A hose pump for wasabi paste squeezes its hose between turning rollers and a movable saddle. Datum: x and z from the rotor's axis, depth forward from the carrier plate.

- Rotor: three rollers, 120 degrees apart, reaching 20.1 mm from the axis.
- Hose: 7 mm outside, 1.5 mm wall, centred 12 mm deep. It runs under the rotor and leaves upward at x ±19.
- At work the gap to a roller is 2.4 mm, and at least one roller must always close the hose.
- A hand screw holds the saddle from below, its tip at z −27. Undone, it lets the saddle drop 8 mm to free the hose.
- Guide pins, 4 mm, at x ±25 and 12 mm deep, end at z −20.
- Rollers push with about 60 N, also sideways; the saddle must not rock.
- Room: x ±34, up to z 13.
- Wiped daily; 1,200 a year.

A gap of 2.4 mm outside rollers that reach 20.1 mm gives a track radius of 22.5 mm. With rollers 120 degrees apart, the track has to hold that radius for more than 120 degrees. Mine holds it for 130, then opens along straight flanks, 25 degrees from vertical, so the hose enters gently and the saddle drops clear of it.

The saddle is milled from 6061-T6, which keeps the track's shape under 60 N. It weighs about 52 g, and that weight brings it down when the screw is undone. It is 62 mm wide and 22 mm deep, well over the hose's 7 mm. Under the track, 4.5 mm of metal remain above the screw's tip.

Two blind holes, reamed to 4.03 mm at the pins' spacing within 0.01 mm, run on the pins and keep it square. At 4.1 mm, 0.1 mm of play over 7 mm of pin would let it tilt 0.8 degrees, so each passing roller would rock it and shift the track's ends by about 0.3 mm, half of the 0.6 mm by which the hose is squeezed; 4.03 mm leaves less than 0.1 mm of that shift. The holes are 16 mm deep: 7 mm of pin at work, 8 mm of drop, and 1 mm to spare. Their place leaves the back 0.3 mm clear of the carrier plate, so it slides without scraping: its top can lean back about 0.1 mm, where holes of 4.1 mm would let it lean almost 0.4 mm and touch.

CAD program (CadQuery, mm):

```python
"""Pump saddle.

X is the brief's x, Y is its z, and Z is its depth, counted from the saddle's back, 0.3 mm ahead of the carrier plate.
PUMP, PUMP_Y, HEAD_Y, HOSE_Y, BAR_Z and SADDLE_Z give places from the whole machine's origin.
"""

import math
import cadquery as cq

SIDES = (-1, 1)


def tan(degrees):
    return math.tan(math.radians(degrees))


PIN_D = 4
PUMP = (176, 259)
PUMP_Y = 137
HEAD_Y = 115
HOSE_Y = 125
HOSE_D = 7
HOSE_R = 19
BAR_Z = (211, 224)
SADDLE_Z = (232, 262)
SADDLE_PINS = 25
SADDLE_FLARE = 25
SADDLE_DROP, SADDLE_GUIDED = SADDLE_Z[0] - BAR_Z[1], 7
SADDLE_BORE = PIN_D + 0.03  # reamed, so that the saddle stands square on its pins

HEAD_T = PUMP_Y - HEAD_Y

bottom, top = (z - PUMP[1] for z in SADDLE_Z)
track = HOSE_R + HOSE_D / 2
apex = -track / math.sin(math.radians(SADDLE_FLARE))
flare_x = (10 - apex) * tan(SADDLE_FLARE)

# The round track runs tangentially into the flared sides
touch_x = track * math.cos(math.radians(SADDLE_FLARE))
touch_y = -track * math.sin(math.radians(SADDLE_FLARE))
opening = (
    cq.Workplane("XY")
    .moveTo(-flare_x, 10)
    .lineTo(-touch_x, touch_y)
    .threePointArc((0, -track), (touch_x, touch_y))
    .lineTo(flare_x, 10)
    .close()
    .extrude(HEAD_T)
)

pin_holes = (
    cq.Workplane("XZ", origin=(0, bottom, 0))
    .pushPoints([(s * SADDLE_PINS, PUMP_Y - HOSE_Y - 0.3) for s in SIDES])
    .circle(SADDLE_BORE / 2)
    .extrude(-(SADDLE_GUIDED + SADDLE_DROP + 1))
)

saddle = (
    cq.Workplane("XY")
    .center(0, (bottom + top) / 2)
    .rect(62, top - bottom)
    .extrude(HEAD_T)
    .edges("|Z")
    .fillet(2)
    .cut(opening)
    .cut(pin_holes)
)

result = saddle
```
